Two thousand a year of a small partition that turns an empty corner of a loudspeaker box into a bass duct. The corner lies between a horizontal brace above and the left side wall, directly behind the baffle. Take that corner, at the baffle's back face, as datum. The duct is a right triangle there, with legs of 85 mm along the brace and down the wall. The wall leans inwards 7.5° towards the rear. The brace covers the duct for 95 mm behind the baffle, and the partition's slanting duct face stays parallel to the cabinet's axis.

On the far side, the flanges of the woofer's T-nuts come within 11 mm of that duct face. At least 25 cm² must stay open along the whole duct. Air swings to and fro through it some 70 times a second, so joints must be tight and must not buzz.

A flat strip across the corner is enough, so I cut it from 9 mm plywood. That leaves 2 mm to the woofer's T-nuts. It is glued along three edges: to the baffle, the brace and the side wall.

The strip is 95 mm long, the full cover of the brace. Its top edge is bevelled 45° to lie flat under the brace. The other long edge is cut to the leaning side wall, so the strip narrows towards the rear. The legs of the duct shrink there from 85 to 72.5 mm, and 72.5²/2 gives 26 cm², just over the limit.

The rear edge is rounded 6 mm on the duct side, where the air turns into the box. A sharp edge there would make more noise at high level. The front edge stays square, to be glued to the baffle.

CAD program (CadQuery, mm):

```python
"""Left port wall, laid flat: z = 0 is its duct face, and z points away from the duct.

x runs from the brace down to the side wall, y to the rear. From the corner at the baffle's
back face, the origin lies 42.5 mm inwards, 42.5 mm down and 47.5 mm to the rear.
"""

import cadquery as cq
from math import radians, sqrt, tan

TAPER = 7.5
RIM_R = 6
PORT_LEG = 85
PORT_DEPTH = 95
PORT_T = 9
SLOPE = tan(radians(TAPER))
HALF_WIDTH = PORT_LEG / sqrt(2)  # half the wall's width on its z = 0 face, at the front

# the 45 degree end against the brace
BRACE = cq.Plane(origin=(-HALF_WIDTH, 0, 0), xDir=(0, 1, 0), normal=(-1, 0, -1))
# the 45 degree end against the side, which closes in towards the back
SIDE = cq.Plane(
    origin=(HALF_WIDTH, -PORT_DEPTH / 2, 0),
    xDir=(1, 0, 1),
    normal=(1, sqrt(2) * SLOPE, -1),
)


def beyond(plane):
    """The waste on the outer side of an end plane."""
    return cq.Workplane(plane).rect(6 * PORT_LEG, 6 * PORT_LEG).extrude(3 * PORT_LEG)


def make_left_port_wall():
    return (
        cq.Workplane("XY")
        .box(3 * PORT_LEG, PORT_DEPTH, PORT_T, centered=(True, True, False))
        .edges("|X and >Y and <Z")
        .fillet(RIM_R)
        .cut(beyond(BRACE))
        .cut(beyond(SIDE))
    )


result = make_left_port_wall()
```
